On a drill feed, a turning clamp loosens the rod joints. The part wanted here carries that clamp's bearing and anchors the cylinder that turns it. Seen along the drill line, which is the datum, the backs of two feed beams lie 279 mm below; their outer faces are 216 mm either side and each beam is 76 mm wide. Between them slides a cylinder of 101.6 mm diameter whose top rises 10 mm above the beams' backs. The bearing's boss, 190 mm in diameter, sits on the drill line. The turning cylinder's stud, with a 130 mm base, is 190 mm above and 380 mm to one side, and the cylinder pulls with 19 kN or pushes with 31 kN, 103 mm off the part's face. An emergency stop with an M20 stem goes 190 mm up and 150 mm to that side. Make 25 a year.

Bearing and anchor sit on one plate, so the cylinder's pull and the bearing's reaction close within it and only the turning moment reaches the feed beams. It is 25.4 mm S355, plasma-cut and welded across both beams.

The cylinder acts 115 mm from the plate's middle and bends it out of plane: 31 kN × 115 mm = 3.6 kN·m. Beside the stud's base the plate is about 260 mm wide, which gives some 130 MPa. That width is why the arm spreads toward the bearing.

A notch 30 mm deep lets the sliding cylinder pass with 20 mm above it. The boss hole is cut 1.6 mm oversize except at three lands, dressed to set the boss on its mandrel before welding. The stop's hole is tapped M20 in a jig. Corners of 60 and 80 mm radius leave no sharp points near the crew.

The part in CadQuery (millimetres):

```python
"""Breakout stand. x points up and y toward the turning cylinder's stud; the drill line is at x = 1100, y = 0, and the stud stands on the face z = 0."""

import cadquery as cq

T19 = 19.05
T25 = 25.4
T38 = 38.1
RAIL = (76.2, 25.4)
FEED_BOX = (152.4, 76.2, 6.35)
WELD_GAP, CUT_GAP = 0.1, 1.6  # on the diameter, where a piece is welded into a tube or a fine hole, and into a plasma-cut one
SHOE_H = 73.025
ROLL_Y = 400
SLEW_H = 70
SLEW_STEP = 9.6
GEAR_Y = ROLL_Y + T25 + SLEW_STEP + SLEW_H
HUB_Y = GEAR_Y + T38
WEB_Y = HUB_Y + T19 + T38 + T19  # the face that carries the slide shoes in which the feed beams run
FEED_HALF = 215.9
FEED_Y = WEB_Y + SHOE_H / 2 + RAIL[1] / 2
FEED_BACK = FEED_Y + FEED_BOX[0]
DRILL_Y = 1100
CLAMP_HALF = 130
BREAKOUT_LEVER = 190
BREAKOUT_ANCHOR = 380
BREAKOUT_STOP = 150
TRUNNION_BOSS = 190


def boss_hole(d, centre):
    """Cut hole for a welded boss: wide for the torch's scatter, but for three lands, which are dressed until the boss sits true on its mandrel."""
    relief = CUT_GAP - WELD_GAP
    return (
        cq.Workplane("XY", origin=(*centre, 0))
        .transformed(rotate=(0, 0, 30))
        .polygon(3, 2 * relief)
        .offset2D((d + CUT_GAP) / 2 - relief)
        .extrude(T25)
    )


y, z = DRILL_Y + BREAKOUT_LEVER, BREAKOUT_ANCHOR

# A plate that stands across both feed booms and clears the feed cylinder: corners (x, y, radius)
outline = [
    (FEED_BACK, -FEED_HALF, 0),
    (FEED_BACK + 60, -FEED_HALF, 0),
    (DRILL_Y + 130, -CLAMP_HALF, 80),
    (y + 80, 100, 80),
    (y + 80, z + 80, 60),
    (y - 80, z + 80, 60),
    (DRILL_Y - 60, FEED_HALF, 80),
    (FEED_BACK, FEED_HALF, 0),
    (FEED_BACK, 70, 0),
    (FEED_BACK + 30, 50, 15),
    (FEED_BACK + 30, -50, 15),
    (FEED_BACK, -70, 0),
]
p = cq.Workplane("XY").polyline([c[:2] for c in outline]).close().extrude(T25)
for cx, cy, r in outline:
    if r:
        p = p.edges(cq.selectors.NearestToPointSelector((cx, cy, T25 / 2))).fillet(r)

p = p.cut(boss_hole(TRUNNION_BOSS, (DRILL_Y, 0)))
p = p.cut(cq.Workplane("XY").center(y, BREAKOUT_STOP).circle(20 / 2).extrude(T25))

result = p
```
